Inside a rover's electronics box a 1.1 kg battery, 70 mm long, 160 wide and 56 high, needs a lid that holds it down and carries small electronics. From the battery's centre, six M4 standoffs, 60 mm high, stand at 39.7 mm ahead and behind with 68 mm to each side, and at 84.2 mm to each side on the centreline. A 6 mm foam pad lies on the battery. On top go a computer with M2.5 holes at 58 x 49 mm, an inclinometer with M3 holes 36 mm apart and a charger with M3 holes 63 mm apart. The box's front wall is 50 mm ahead, and its sides are 208 mm apart, with a 10 mm square post in each front corner. Rough ground can throw the battery up at 3 g. One a year.

The standoffs stop the shelf 4 mm above the battery, so it squeezes the 6 mm pad by a third and the battery cannot rattle. At 3 g the battery pushes up with 1.1 x 9.81 x 3 = 32 N, which is little for any metal plate.

Threads set the thickness. The pad lies right below, so there is no room for nuts, and the electronics screw into the plate itself. In 4 mm of 5052-H32 an M2.5 screw can have nearly nine turns and an M3 eight.

The plate is laser-cut to 94 x 182 mm with 4 mm corners, then drilled and tapped in a jig. This leaves about 7 mm from each standoff's centre to the edge and 3 mm to the box's front wall and to each corner post. The computer, inclinometer and charger sit in a row across the rover.

The part in CadQuery (millimetres):

```python
"""Shelf.

x runs to the rear, y to the right and z up from the shelf's underside; the battery's centre is at x = -278, y = 0.
The sizes also serve other parts of the rover.
"""

import cadquery as cq

PLATE = 4
CLEAR = {2.5: 2.9, 3: 3.4, 4: 4.5, 5: 5.3, 6: 6.6, 8: 9}  # ISO 273
BATTERY_X = -278
BATTERY = (70, 160, 56)
STANDOFFS = [(BATTERY_X + side * (BATTERY[0] / 2 + 4.7), y) for side in (-1, 1) for y in (-68, 68)] + [(BATTERY_X, side * (BATTERY[1] / 2 + 4.2)) for side in (-1, 1)]
SHELF = (94, 182)
COMPUTER_AT = (BATTERY_X, -30)
COMPUTER_HOLES = [(x, y) for x in (-39, 19) for y in (-24.5, 24.5)]
INCLINOMETER_AT = (BATTERY_X - 12, 24)
MODULE_EARS = 36
CHARGER_AT = (BATTERY_X, 63)
CHARGER_EARS = 63

COMPUTER_SCREWS = [(COMPUTER_AT[0] + u, COMPUTER_AT[1] + v) for u, v in COMPUTER_HOLES]
MODULE_SCREWS = [(INCLINOMETER_AT[0], INCLINOMETER_AT[1] + side * MODULE_EARS / 2) for side in (-1, 1)] + [(CHARGER_AT[0] + side * CHARGER_EARS / 2, CHARGER_AT[1]) for side in (-1, 1)]

shelf = (
    cq.Workplane("XY")
    .moveTo(BATTERY_X, 0)
    .rect(*SHELF)
    .extrude(PLATE)
    .edges("|Z")
    .fillet(4)
    .faces(">Z")
    .workplane(origin=(0, 0, 0))
    .pushPoints(STANDOFFS)
    .hole(CLEAR[4])
    .pushPoints(COMPUTER_SCREWS)
    .hole(2.5)
    .pushPoints(MODULE_SCREWS)
    .hole(3)
)

result = shelf
```
